- When a cargo drone is folded for the van, each arm has to stay put beside the body. This part holds it, by hand force alone.
- Datum: the top outer edge of a box rail, x outward, z up, y along the rail.
- The arm is a carbon tube, 50 mm outside. Folded, its axis passes x = 60, z = 33 and climbs 9.6° along y. It swings in from outside.
- The rail has two M4 threads in its top at x = −7, 14 mm apart along y. A sheet flange lies on the rail inboard of x = −15.
- Two parts sit on top of the rails and two hang underneath, upside down.
- With the aircraft on its side the arm pulls outward with about 80 N.
- Sun, rain, frost; 1,200 a year.

The arm has to snap in, and then hold 80 N. A clip with a 43 mm throat does this for a 50 mm tube, if the material gives 7 mm and comes back. I mould it in TPU of 70 Shore D, which is stiff enough to serve as a bracket and does not scratch the carbon.

The throat faces outward, where the arm comes from. The seat is 50.8 mm across in the middle and flares 7.5° toward both ends. That takes most of the tube's 9.6° slope; the ends press on the tube by about half a millimetre, which the TPU allows. On the other rail the part is turned half round and the tube slopes the other way; as the seat flares both ways, one part fits both rails, and the seat and throat release from both mould halves.

A 6 mm foot lies on the rail and stops 2 mm short of the flange. A lip reaches 17 mm down the rail's side, so a shove from the arm goes into the rail and not only into the screws. Pockets from both faces leave a 4 mm web and keep the thick parts from sinking. With straight walls these pockets, 14 mm deep, and the outline would drag in the mould, so they have 1° of draft each way from the middle, about 0.25 mm a side; only the two faces that lie on the rail stay straight. The screw holes run across the draw, so the mould also has a slide with two pins.

CAD program (CadQuery, mm):

```python
"""Arm rest. A clip whose seat and throat flare both ways, to take the sloping tube.

Drawn in the aircraft's frame: the rail's top outer edge lies at x = 182, z = 605, and y = 0 is midway between the two screws.
"""

import math
import cadquery as cq

ROTOR_X, ROTOR_Y, ARM_Z = 863, 760, 570
ARM_ANGLE = 37.5  # from the cross axis
ARM_REACH = 762  # from the middle of the socket to the rotor
HINGE_LEAN = 6  # the fold axes lean to the nose: front arms rise as they fold, rear arms dip
FOLD = 127
TUBE_D = 50
RAIL_OUT = 182
RAIL_H = 70
RAIL_TOP = ARM_Z + RAIL_H / 2
PIVOT = (0, 19)
SOCKET_MID = 62
TRAY_FLANGE = 167
REST_Y, REST_W, REST_WALL, REST_FLARE, REST_SCREW_X, REST_SCREW_Y, REST_FOOT = 146, 32, 7.5, 7.5, 175, 7, 6
REST_THROAT = 43  # the tube snaps through it, and stays when the aircraft lies on its side
REST_DRAFT = 1  # degrees, each way from the middle, where the mould parts


def turned(point, degrees, about=(0, 0)):
    c, s = math.cos(math.radians(degrees)), math.sin(math.radians(degrees))
    x, y = point[0] - about[0], point[1] - about[1]
    return (about[0] + c * x - s * y, about[1] + s * x + c * y)


def both(half):
    """A whole outline from its +x half."""
    return [*half, *((-x, y) for x, y in reversed(half))]


FOLD_AXIS = cq.Vector(0, *turned((0, 1), HINGE_LEAN))


def hinge(sx, sy):
    angle = math.radians(ARM_ANGLE)
    arm = cq.Vector(sx * math.cos(angle), sy * math.sin(angle), 0)
    u = (arm - FOLD_AXIS * arm.dot(FOLD_AXIS)).normalized()
    origin = cq.Vector(sx * ROTOR_X, sy * ROTOR_Y, ARM_Z) - arm * ARM_REACH - u * SOCKET_MID
    return cq.Location(cq.Plane(origin, u, FOLD_AXIS * (-sx * sy)))


ARM_RISE = math.degrees(math.asin(math.sin(math.radians(ARM_ANGLE)) * math.sin(math.radians(HINGE_LEAN))))


def tube_axis(hand):
    """The socket's bore: z runs out along the tube."""
    rise = math.radians(hand * ARM_RISE)
    return cq.Location(cq.Plane((SOCKET_MID, 0, 0), (0, 1, 0), (math.cos(rise), 0, math.sin(rise))))


def inset(corners, by):
    """The corners of an anticlockwise polygon after each side has moved in by that much."""
    moved = []
    for before, corner, after in zip(corners[-1:] + corners, corners, corners[1:] + corners):
        a, b = (math.atan2(q[1] - p[1], q[0] - p[0]) for p, q in ((before, corner), (corner, after)))
        reach = by / math.cos((b - a) / 2)
        moved.append((corner[0] - reach * math.sin((a + b) / 2), corner[1] + reach * math.cos((a + b) / 2)))
    return moved


def section(points, y):
    """A closed outline of (x, z) corners, at that y."""
    return cq.Wire.makePolygon([(u, y, v) for u, v in points], close=True)


def rounded(points, y, radius):
    wire = section(points, y)
    return wire.fillet2D(radius, wire.Vertices())


def rest_seat():
    """x and z of the folded front arm where it crosses the rest."""
    fold = (
        hinge(1, -1)
        * cq.Location((*PIVOT, 0), (0, 0, 1), FOLD)
        * cq.Location((-PIVOT[0], -PIVOT[1], 0))
        * tube_axis(1)
    )
    start = cq.Vector(*fold.toTuple()[0])
    along = cq.Vector(*(fold * cq.Location((0, 0, 1))).toTuple()[0]) - start
    centre = start + along * ((REST_Y - start.y) / along.y)
    return centre.x, centre.z


x, z = rest_seat()
seat, half, heel = TUBE_D / 2 + 0.4, REST_W / 2, TRAY_FLANGE + 2
x, outer, flare = x + 0.4, seat + REST_WALL, half * math.tan(math.radians(REST_FLARE))
taper = half * math.tan(math.radians(REST_DRAFT))
outline = [(heel, 588), (187, 588), (x - 9, z - outer + 2), (x - 16, z + outer - 6), (194, z + 6), (183, RAIL_TOP + REST_FOOT), (heel, RAIL_TOP + REST_FOOT)]  # the rail's corner is cut out of it below
rim = [turned((x + outer - 0.5, z), a, (x, z)) for a in (243, 227, 211, 204, 180, 150)]
pockets = [[(186, 592), *rim[:3], (186, 608)], [(188, 613), *rim[3:], (197, z + 3)]]


def throat(y):
    lip = REST_THROAT / 2 + flare * abs(y) / half
    return section([(x + out, z + high) for high, out in both([(lip, 0), (lip, 14), (lip + 4, 21), (lip + 4, 40)])], y)


def revolved(profile):
    """A solid about the seat's axis from (radius, y) corners."""
    return cq.Workplane("XY", origin=(x, 0, z)).polyline(profile).close().revolve(360, (0, 0, 0), (0, 1, 0))


bore = revolved([(0, -half), (seat + flare, -half), (seat, 0), (seat + flare, half), (0, half)])
clip = revolved([(0, -half), (outer - taper, -half), (outer, 0), (outer - taper, half), (0, half)])

# the two faces on the rail stay straight
rail = cq.Workplane("XY").box(40, 40, 40).translate((RAIL_OUT - 20, 0, RAIL_TOP - 20))

web = cq.Solid.makeLoft([section(inset(outline, taper * abs(y) / half), y) for y in (-half, 0, half)], True)
part = (
    cq.Workplane(obj=web)
    .cut(rail)
    .union(clip)
    .cut(bore)
    .cut(cq.Workplane(obj=cq.Solid.makeLoft([throat(y) for y in (-half, 0, half)], True)))
)

for corners in pockets:
    for side in (1, -1):  # from the web out to the face
        pocket = cq.Solid.makeLoft(
            [rounded(inset(corners, taper * (half - y) / half), side * y, 1) for y in (2, half)], True
        )
        part = part.cut(cq.Workplane(obj=pocket))

screws = (
    cq.Workplane("XY", origin=(0, 0, RAIL_TOP))
    .pushPoints([(REST_SCREW_X, s * REST_SCREW_Y) for s in (1, -1)])
    .circle(4.5 / 2)
    .extrude(REST_FOOT)
)

result = part.cut(screws)
```
